Please design the wing rib that the pod hangs from. Datum is the leading edge, and sizes are behind it and above it. The wing is a NACA 4412 of 380 mm chord with 0.6 mm skins glued to the rib. A 33.4 mm square spar with 3.2 mm corners passes at 115/14, and a 10 mm tube at 250/11.

Two upright M6 bolts pass at 68 and 290, in metal sleeves of 8.4 mm with a 13 mm flange at the foot. The flanges' upper faces lie at −8 in front and 0 behind. The bolts' 18 mm washers sit at 24 and 14, and the sleeves end 0.2 mm below them. At 3 g the front bolt pulls down with 400 N and the rear flange pushes up with 130 N.

The wing's cables pass near 190/14. Two posts, 10 mm wide, are glued to one side at 156 and 224, from −6 to 10 high. Each aircraft takes two, so 300 a year.

Both bolts run down through the rib's own plane, so its thickness has to hold them. 18 mm of birch plywood leaves 4.7 mm each side of an 8.5 mm bore. It is routed, and the bores are drilled in a jig.

Flats are cut into the curved edges for flange and washer, so each bolt clamps square wood: 32 mm of it in front and 14 behind. The front washer presses on about 200 mm², so 400 N makes 2 MPa. Behind, 130 N on the flange's 76 mm² makes 1.7 MPa. Plywood loaded along its sheet takes far more than either. Tightening presses harder than flight: 5 kN in an M6 bolt would put 66 MPa on a flange's 76 mm² and crush the wood. The sleeves limit that, for after 0.2 mm of squeeze the washer meets the metal, which takes the rest. The wood under a flange may keep a dent of up to that depth, as 0.2 mm is 1.4% of the 14 mm behind, and plywood yields at about half a percent.

The spar's hole has 0.1 mm a side for glue. The cable slot is 52 × 20 mm and runs from 164 to 216 mm behind the leading edge, which keeps whole wood behind the front post. The rear post's foot hangs up to 2.6 mm below the rib's rising lower edge, and the other 13.4 mm of its height are glued. There are two more round holes, of 12.2 and 20 mm. The rest of the outline follows the inside of the skins, less 0.15 mm for glue.

CAD program (OpenSCAD, mm):

```openscad
// Saddle rib. x runs forward from the leading edge, so places behind it are negative.

$fn = 96;

BOND = 0.15;  // glue line under a skin
SLIP = 0.1;  // play a side in a bonded or sliding seat
HARD_PLY = 18;
WING_Z = 596;
ROOT_CHORD = 380;
// NACA 4412
CAMBER = 0.04;
THICKNESS = 0.12;
SKIN = 0.6;
SPAR_X = -115;
SPAR_Z = 14;
SPAR = 33.4;
SPAR_R = 3.2;
REAR_SPAR_X = -250;
REAR_SPAR_Z = 11;
REAR_SPAR_D = 10;
BOLT_X = [-68, -290];
SEAT_Z = 584;
SLEEVE_D = 8.5;
SLEEVE_FOOT = 13;
SLEEVE_STEPS = [[4, 36], [12, 26]];  // at the front and rear bolts, the rib is clamped between these heights over SEAT_Z, which is 12 below the datum
WING_WASHER = [6.4, 18, 1.6];  // ISO 7093
PLUG_X = -190;
LINK_PLUG_D = 12;
LINK_PLUG_AT = [-146, 14];


// A rectangle between its sides, with rounded corners.
module window(x0, x1, y0, y1, radius) {
    translate([x0 + radius, y0 + radius])
        offset(r = radius)
            square([x1 - x0 - 2 * radius, y1 - y0 - 2 * radius]);
}

// NACA four-digit section, with a trailing edge of two skins and their glue: its height at a distance behind the leading edge.
function foil_height(back, chord, camber, up) =
    let (
        u = back / chord,
        half = 5 * THICKNESS * (0.2969 * sqrt(u) - 0.126 * u - 0.3516 * pow(u, 2) + 0.2843 * pow(u, 3) - 0.1036 * pow(u, 4)),
        mean = camber * (1 - pow((u - 0.4) / (u < 0.4 ? 0.4 : 0.6), 2))
    )
    chord * (mean + up * half) + up * u * (SKIN + BOND);

// A smooth cubic spline through points, with given tangents at its ends.
function sweep(points, start, k) =
    k == 0 ? [0, start] :
    let (before = sweep(points, start, k - 1), c = 1 / (4 - before[0]))
    [c, c * (3 * (points[k + 1] - points[k - 1]) - before[1])];

function tangent(points, start, end, k) =
    k == len(points) - 1 ? end :
    let (s = sweep(points, start, k))
    s[1] - s[0] * tangent(points, start, end, k + 1);

function spline(points, start, end, pieces = 12) =
    let (
        last = len(points) - 1,
        ways = [for (k = [0:last]) tangent(points, start, end, k)]
    )
    [
        for (k = [0:last - 1], i = [0:pieces - 1])
            let (t = i / pieces)
            points[k] * (1 + 2 * t) * pow(1 - t, 2) + ways[k] * t * pow(1 - t, 2)
                + points[k + 1] * t * t * (3 - 2 * t) + ways[k + 1] * t * t * (t - 1),
        points[last]
    ];

// One side of a section, depth under its surface, from the leading edge back over a share of the chord.
function foil_curve(chord, camber, up, depth, share) =
    let (
        steps = 20,
        points = [
            [-depth, 0],
            for (k = [1:steps])
                let (
                    back = share * chord * pow(k / steps, 2),
                    height = foil_height(back, chord, camber, up),
                    slope = (foil_height(back + 1e-4, chord, camber, up) - height) / 1e-4,
                    normal = up * [slope, 1] / norm([slope, 1]),
                    inward = k < steps ? normal : [0, 1 / normal[1]]
                )
                [-back, height] - inward * depth
        ]
    )
    spline(
        points,
        [0, points[1][1] - points[0][1]],
        (points[steps] * 3 - points[steps - 1] * 4 + points[steps - 2]) / 2
    );

// The room inside the skins.
module foil_face(chord, camber, depth = SKIN + BOND, share = 0.94) {
    top = foil_curve(chord, camber, 1, depth, share);
    bottom = foil_curve(chord, camber, -1, depth, share);
    polygon(concat(top, [for (i = [len(bottom) - 1:-1:1]) bottom[i]]));
}

// A square whose corners nest in the main spar's.
module spar_square(size) {
    window(-size / 2, size / 2, -size / 2, size / 2, SPAR_R - (SPAR - size) / 2);
}

// A whole rib with its holes for both spars and the cables, and two round ones that stay empty here.
module root_section(chord, square, pin, slot) {
    difference() {
        foil_face(chord, CAMBER);
        translate([SPAR_X, SPAR_Z])
            spar_square(square + 2 * SLIP);
        translate([REAR_SPAR_X, REAR_SPAR_Z])
            circle(pin / 2 + SLIP / 2);
        translate(LINK_PLUG_AT)
            circle(LINK_PLUG_D / 2 + SLIP);
        translate([-36, 7])
            circle(10);
        translate([PLUG_X, SPAR_Z])
            window(-slot / 2, slot / 2, -10, 10, 6);
    }
}

module hard_rib_outline() {
    difference() {
        root_section(ROOT_CHORD, SPAR, REAR_SPAR_D, 52);
        for (i = [0:1]) {  // flats for the sleeve's foot and for the washer
            foot = SLEEVE_STEPS[i][0];
            top = SLEEVE_STEPS[i][1];
            translate([BOLT_X[i], SEAT_Z - WING_Z]) {
                window(-SLEEVE_FOOT / 2 - 4, SLEEVE_FOOT / 2 + 4, foot - 20, foot, 4);
                window(-WING_WASHER[1] / 2 - 4, WING_WASHER[1] / 2 + 4, top, top + 20, 4);
            }
        }
    }
}


difference() {
    rotate([90, 0, 0])
        linear_extrude(height = HARD_PLY, center = true)
            hard_rib_outline();
    for (x = BOLT_X)
        translate([x, 0, 0])
            cylinder(d = SLEEVE_D, h = 100, center = true);
}
```
